Where a 25 mm shaft leaves the side of an outdoor camera head, its bearing must be held in and the opening kept rainproof. With the wall's outer face as datum, the 6805 bearing (25 × 37 × 7) ends 2 mm deep in a 37 mm bore, a shim of about 0.3 mm goes on its outer ring to set the shaft's end play within 0.05 mm, a squeezed gasket lies flush in a 54.5 mm recess, four M3 threads sit on a 45.6 mm circle, a 25 × 33 × 4 seal must be housed, and a turning arm passes 6 mm out with a pin that sweeps everything beyond a radius of 30 mm. Shocks push the shaft outward with 290 N, and 240 are needed a year.

Only 6 mm lie between wall and arm, so bearing stop, seal seat and lid become one turned disc of aluminium 6061. It is 54 mm across, inside the pin's sweep, and 5 mm thick, which leaves 1 mm to the arm. Raised screw heads would hit the arm, so the four M3 holes are countersunk.

A collar of 36.95 mm enters the wall's 37 mm bore by 1.7 mm and centres the seal on the shaft. Its end face presses the shim onto the bearing's outer ring. The distance from that face to the flange is held to 0.05 mm, so the set of shims can always bring the end play right. The 31 mm bore keeps the collar clear of the turning inner ring.

From outside, a 33 mm pocket, 4 mm deep, takes the seal flush. The 290 N put 73 N on each screw, which is little for M3. Anodising protects the cap from weather.

The model, in FreeCAD:

```python
"""Tilt cap."""

import FreeCAD as App
import Part
from FreeCAD import Vector
import math

CLEAR = {3: 3.4, 4: 4.5, 5: 5.5, 6: 6.6}
SINK = 2.24  # ISO 10642: a countersunk head's diameter over the thread's
BEARINGS = {"6005": (25, 32, 47, 12), "6805": (25, 28.8, 37, 7), "71807": (35, 38.8, 47, 7), "608": (8, 12.5, 22, 7)}


def polar(radius, degrees):
    return radius * math.cos(math.radians(degrees)), radius * math.sin(math.radians(degrees))


def ring(radius, count, start=0):
    return [polar(radius, start + 360 * k / count) for k in range(count)]


BODY_W = 124
TILT_BEARING_X = 53
CAP_D, CAP_T, CAP_SEAL, CAP_SCREWS = 54, 5, (25, 33, 4), ring(22.8, 4, 45)
TILT_SHIM = (36.8, 31, 0.3)  # one between each cap and its bearing, chosen to leave the shaft 0 to 0.05 of end play
CAP_FOOT = TILT_BEARING_X + BEARINGS["6805"][3] + TILT_SHIM[2] - BODY_W / 2
CAP_OUT = [(36.3, CAP_FOOT), (36.95, CAP_FOOT + 0.3), (36.95, 0), (CAP_D, 0), (CAP_D, CAP_T - 0.4), (CAP_D - 0.8, CAP_T)]
CAP_IN = [(31, CAP_FOOT), (31, CAP_T - CAP_SEAL[2]), (CAP_SEAL[1], CAP_T - CAP_SEAL[2]), (CAP_SEAL[1], CAP_T - 0.4), (CAP_SEAL[1] + 0.8, CAP_T)]


def turned(outside, bore):
    """A body about z from its outside and its bore, each (diameter, z) with z rising."""
    points = [Vector(d / 2, 0, z) for d, z in [*outside, *reversed(bore)]]
    profile = Part.Face(Part.makePolygon(points + points[:1]))
    return profile.revolve(Vector(0, 0, 0), Vector(0, 0, 1), 360)


cap = turned(CAP_OUT, CAP_IN)
down = Vector(0, 0, -1)
sink_radius = 3 * SINK / 2
for x, y in CAP_SCREWS:
    top = Vector(x, y, CAP_T)
    cap = cap.cut(Part.makeCylinder(CLEAR[3] / 2, CAP_T + 1, top, down))
    # 90 degree countersink: as deep as its radius
    cap = cap.cut(Part.makeCone(sink_radius, 0, sink_radius, top, down))

result = cap
Part.show(result)
```
